Locks a switchboard device on the lower lip of a 35 mm hat rail. Sizes: d ahead of rail seat, z above the device's bottom, x from the pole's middle.
- Rail lip: 1 thick, behind d 0, lower edge near z 52.8. The lip must push the latch aside as the device is pressed on.
- Guide in the housing: x 6.5 to 14.9, d -3.65 to -1.05, open at the bottom.
- Coil spring: 3.6 diameter, 10 long when fitted, standing on a fixed ledge at z 34, axis x 10.1, d -2.15. It pushes up with 3.5 N, and 7 N when drawn.
- A fixed tongue, z 33.7 to 41.5 and reaching to x 8.1, must limit the travel to 2.5 both ways.
- A screwdriver reaches the lower end from the front below z 17.5, pulling with up to 20 N. Behind d 9.5 the housing's roof over it rises, to about z 20.8 at d 0. The latch should be easy to spot.
- 100,000 a year.

Snapping on and pulling off both act along one line, so the latch is a flat slide, 8 wide and 2.3 thick, with play all round in its guide. It is moulded in red PA6 V0, which slides well and is easy to see.

The nose ends at z 54.7, about 2 behind the lip, with a 45 degree ramp at the back. Drawn down 2.5, it clears the lip's edge.

One bay, cut 5.4 into the width, does two jobs. The spring pushes on its upper end, and both its ends meet the fixed tongue, which sets the 2.5 travel without another part.

Beside the bay a leg of 2.6 x 2.3 remains. A 20 N pull gives 3.3 MPa there. At the end of the travel the tongue takes 13 N of it, 6 from the leg's middle, and the spring 7 N, 3.3 from it. That bends the leg with 101 N mm, which adds 39 MPa. The sum of 42 MPa is about half the yield stress of dry PA6, near 80 MPa, but close to that of moist PA6, near 45 MPa: the leg holds, with little to spare.

The lower end carries a hooked tab for the screwdriver. The whole shape comes from a plain two-plate mould without slides.

The part in build123d (millimetres):

```python
"""Rail latch. X starts at the bay's inner end, 12.1 from the pole's middle; d runs along -Y."""

from build123d import *

BACK = -5.5
DRAFT = 0.5
RAIL_LOW = 52.7
RAIL_SLOT = 1.2
LATCH_W = 8
LATCH_BACK = -3.5
LATCH = [(LATCH_BACK, 16.2), (1.6, 15), (2.2, 17.3), (0, 18), (0, 20), (-RAIL_SLOT, 20.4),
         (-RAIL_SLOT, RAIL_LOW + 2), (-1.6, RAIL_LOW + 2), (LATCH_BACK, RAIL_LOW + 0.1)]  # nose with a 45 degree ramp
COIL_L = 10
COIL_SEAT = 34
COIL_BAY = 5.4
BAY_END = 33.7
SIDE = Plane((0, 0, 0), x_dir=(0, -1, 0), z_dir=(-1, 0, 0))
ACROSS = Vector(1, 0, 0)
CUT = Mode.SUBTRACT


def field(x0, x1, y0, y1, mode=Mode.ADD):
    """A rectangle by its edges."""
    with Locations(((x0 + x1) / 2, (y0 + y1) / 2)):
        Rectangle(abs(x1 - x0), abs(y1 - y0), mode=mode)


def shape(points, mode=Mode.ADD):
    """A polygon through the points, whichever way round they run."""
    area = sum(a[0] * b[1] - a[1] * b[0] for a, b in zip(points, points[1:] + points[:1]))
    Polygon(*(points if area > 0 else points[::-1]), align=None, mode=mode)


def drafted(spans, mode=Mode.ADD, along=ACROSS):
    """Extrudes the last sketch over each span (start, end), narrowing by the mould's draft."""
    faces, solids = extrude(amount=1, dir=along, mode=Mode.PRIVATE).faces().group_by(Axis((0, 0, 0), along))[0], []
    for start, end in spans:
        for face in faces:
            prism = Solid.extrude(face.translate(along * start), along * (end - start))
            walls = [f for f in prism.faces() if abs(f.normal_at().dot(along)) < 0.5]
            solids.append(prism.draft(walls, Plane(along * start, z_dir=along * (end - start)), DRAFT))
    add(Part() + solids, mode=mode)


with BuildPart() as latch:
    with BuildSketch(SIDE) as side:
        shape(LATCH)
        fillet(side.vertices().sort_by(Axis.Y)[:3], 0.5)
    drafted([(0, -COIL_BAY), (0, LATCH_W - COIL_BAY)])
    with BuildSketch(SIDE):  # bay for the spring
        field(BACK, 0, BAY_END, COIL_SEAT + COIL_L + 0.03)
    drafted([(-COIL_BAY, 0)], CUT)

result = latch.part
```
